Background: a floating coupling pushes and pulls on a plate's aluminium web. This bearing piece sits between web and coupling, one on each side.

Heights are from the web's face, diameters about the coupling's axis.

- Web: flat and anodised, with a 12 mm hole. The piece slides on it by 1.5 mm in any direction.
- Coupling: a 9 mm neck, from which a convex steel dome of radius 20 starts at height 1 mm and runs out to 18 mm diameter. It rocks by up to 0.7 degrees.
- On one side all this lies in a round recess, 24 mm across.
- Thrust 105 N, reversing. Friction must stay low, since it drags a piston rod sideways.
- Greased once, at assembly. Dry air, 0 to 50 °C.
- Yearly need: 4,000.

Sliding on aluminium one side and steel the other, with a single greasing, points to acetal. The piece is small and round, so it is turned from rod and parted off, with no mould to pay for. The side on the web is faced flat.

The other side is dished to radius 20, the dome's own radius, so the load spreads. The dish runs from the 11 mm bore out to about 15.3 mm, an area of 88 mm², and 105 N puts only 1.2 MPa on it.

The bore leaves 1 mm round the neck, which lets it tilt well past 0.7 degrees. The outside is 17 mm: shifted by 1.5 mm over the 12 mm hole, the washer still overlaps the web by 1 mm at its narrowest, and it stays 2 mm off the recess wall. At the rim it is 2 mm thick.

CAD program (build123d, mm):

```python
"""Coupling washer. The flat side, which slides on the yoke's web, lies at z = 0."""

import math
from build123d import *

DOME_R = 20
NECK_D = 9
WASHER_D, WASHER_T = 17, 2
WASHER_BORE = 11  # lets the neck tilt by 2.8 degrees; the yoke tilts by 0.7 at most
WASHER_RISE = 1  # from its flat side to the neck's end
DOME_CENTRE = math.sqrt(DOME_R**2 - (NECK_D / 2) ** 2)  # beyond each end of the neck
UP = (Align.CENTER, Align.CENTER, Align.MIN)

with BuildPart() as washer:
    Cylinder(WASHER_D / 2, WASHER_T, align=UP)
    with Locations((0, 0, WASHER_RISE + DOME_CENTRE)):
        Sphere(DOME_R, mode=Mode.SUBTRACT)
    Hole(WASHER_BORE / 2)

result = washer.part
```
